A barbell rest hangs on a pin through a 75 mm square upright. This part stops it from being knocked forward off the upright. The rest goes on turned a quarter turn about the pin, then swings down, and this part must pass round the upright's outer side as it does. It joins the rest's flat back, 70 mm wide, which stands 7 mm off the upright's front. The upright's corners are rounded to 6 mm, and everything is painted. The pin carries the barbell's weight, so only knocks and tugs reach this part. There is room from 45 to 150 mm below the pin. Left and right rests both need one, 4,000 a year in all.

A channel open on one side lets the upright in as the rest swings and then holds it front and back. It is lightly loaded, so 6 mm S235 is enough, laser cut, bent twice, welded to the rest and coated with it.

The inside is 77 mm wide, 1 mm of play on each face before paint. With 6 mm of steel, the front flange then fills the 7 mm gap behind the rest. The inside bend radius of 8 mm suits S235 and still clears the upright's 6 mm corners.

The flanges are 75 mm long over the bend, so they reach across most of the upright. The channel is 70 mm high. Centred 102 mm below the pin, its upper edge is 67 mm from the pin's axis, so at a quarter turn it stands clear of the upright's 37.5 mm half width. It is the same upside down, so one part serves both hands.

The model, in FreeCAD:

```python
"""Cup wrap. A channel round the tube's axis, open toward -x."""

import FreeCAD as App
import Part
from FreeCAD import Vector

LIGHT = 6  # steel plate
BEND_R = 8  # inside radius of a bend
CORNER = 6  # corners that hands meet
TUBE = 75  # the stock size next to 3 inch tube
WRAP_H = 70
WRAP_PLAY = 1  # round the tube
WRAP_IN = TUBE / 2 + WRAP_PLAY
CUP_BACK = WRAP_IN + LIGHT  # the rest's back, from the tube's axis

mouth = BEND_R - WRAP_IN  # x of the open side


def edges_at(shape, direction, x):
    """The edges along direction that lie at x."""
    return [
        e
        for e in shape.Edges
        if abs(e.tangentAt(e.FirstParameter).dot(direction)) > 0.999
        and abs(e.CenterOfMass.x - x) < 1e-4
    ]


def block(half_width, radius):
    """A block from the mouth to x = half_width, its back corners rounded."""
    box = Part.makeBox(
        half_width - mouth,
        2 * half_width,
        WRAP_H,
        Vector(mouth, -half_width, -WRAP_H / 2),
    )
    return box.makeFillet(radius, edges_at(box, Vector(0, 0, 1), half_width))


inside = block(WRAP_IN, BEND_R)

wrap = block(CUP_BACK, BEND_R + LIGHT).cut(inside)
wrap = wrap.makeFillet(CORNER, edges_at(wrap, Vector(0, 1, 0), mouth))

result = wrap
Part.show(result)
```
